A small servo turns a robot's head through one pair of spur gears. This is the gear on the servo.

- The mating gear is acetal, module 1, 20 degree pressure angle, 90 teeth and 8 mm wide, its teeth thinned by 0.1 mm for backlash. Its axis is 63 mm from the servo's.
- Datum: the end face of the servo's output disc. The mating teeth lie from 11.9 to 19.9 mm beyond it.
- The disc is 20 mm across, with four M2.5 threads on a 14 mm circle and a central spigot of 7.95 mm, 2 mm long.
- On the way the part passes a 22 mm hole in a plate whose far side is 7 mm from the datum.
- The head takes up to 3 N m at the large gear, at 45 degrees a second, back and forth.
- It has to run quietly and without grease in a reception area.
- 150 a year.

The centre distance fixes the teeth: 2 x 63 - 90 = 36 at module 1, a ratio of 2.5. Acetal on acetal wears and squeaks when dry, so this gear is made of nylon 66, which runs dry against acetal at this low speed; how quiet the pair stays is to be tested.

At 3 N m the tooth force is 3/0.045 = 67 N. Over 8 mm of face, with a form factor of about 0.38, that bends the teeth with 22 N/mm², which nylon and acetal both bear. The teeth are thinned by 0.1 mm for backlash, which makes 0.2 mm with the mating gear's. Nylon swells by some 0.6% in room air, 0.11 mm on the pitch radius, and that takes up about 0.09 mm of it.

The toothed part starts 11.9 mm from the disc, so a 20 mm hub bridges the distance, with 1 mm of air in the plate's hole. An 8 mm bore centres the gear on the spigot. Four 2.9 mm holes run the full 19.9 mm length, so long M2.5 screws go in from the free end.

The blank is turned from rod and hobbed, which needs no mould and gives true teeth at 150 a year.

CAD program (CadQuery, mm):

```python
"""Pinion. Its face on the servo's disc, the datum, is at z = 3.94; the teeth lie below, from z = -8 to -16."""

import math
import cadquery as cq

T79 = 7.94
CLEAR = {2.5: 2.9, 3: 3.4, 4: 4.5, 5: 5.5, 6: 6.6}  # clearance holes, ISO 273
GEAR_MODULE = 1
PINION_TEETH = 36
GEAR_W = 8
GEAR_DROP = 8
BACKLASH = 0.1
HORN_D = 20
HORN_H = 4
HORN_PCD = 14
HORN_PILOT = 8


def spur_gear(teeth):
    """Involute teeth, 20 degrees, with the middle of a tooth on +x."""
    pitch, pressure = GEAR_MODULE * teeth / 2, math.radians(20)
    base, root, tip = pitch * math.cos(pressure), pitch - 1.25 * GEAR_MODULE, pitch + GEAR_MODULE
    involute = lambda r: math.tan(a := math.acos(min(base / r, 1))) - a
    half = lambda r: math.pi / (2 * teeth) - BACKLASH / (2 * pitch) + involute(pitch) - involute(r)
    at = lambda r, turn: (r * math.cos(turn), r * math.sin(turn))
    outline = cq.Workplane("XY")
    for k in range(teeth):
        turn = 2 * math.pi * k / teeth
        start = at(root, turn - half(root))
        outline = outline.lineTo(*start) if k else outline.moveTo(*start)
        outline = (
            outline.threePointArc(at(pitch, turn - half(pitch)), at(tip, turn - half(tip)))
            .lineTo(*at(tip, turn + half(tip)))
            .threePointArc(at(pitch, turn + half(pitch)), at(root, turn + half(root)))
        )
    return outline.close()


PINION_TOP = T79 - HORN_H

boss = cq.Workplane("XY", origin=(0, 0, PINION_TOP)).circle(HORN_D / 2).extrude(-(PINION_TOP + GEAR_DROP))

pinion = (
    spur_gear(PINION_TEETH)
    .extrude(-GEAR_W)
    .translate((0, 0, -GEAR_DROP))
    .union(boss)
    .faces(">Z")
    .workplane(origin=(0, 0, PINION_TOP))
    .hole(HORN_PILOT)
    .polarArray(HORN_PCD / 2, 45, 360, 4)
    .hole(CLEAR[2.5])
)

result = pinion
```
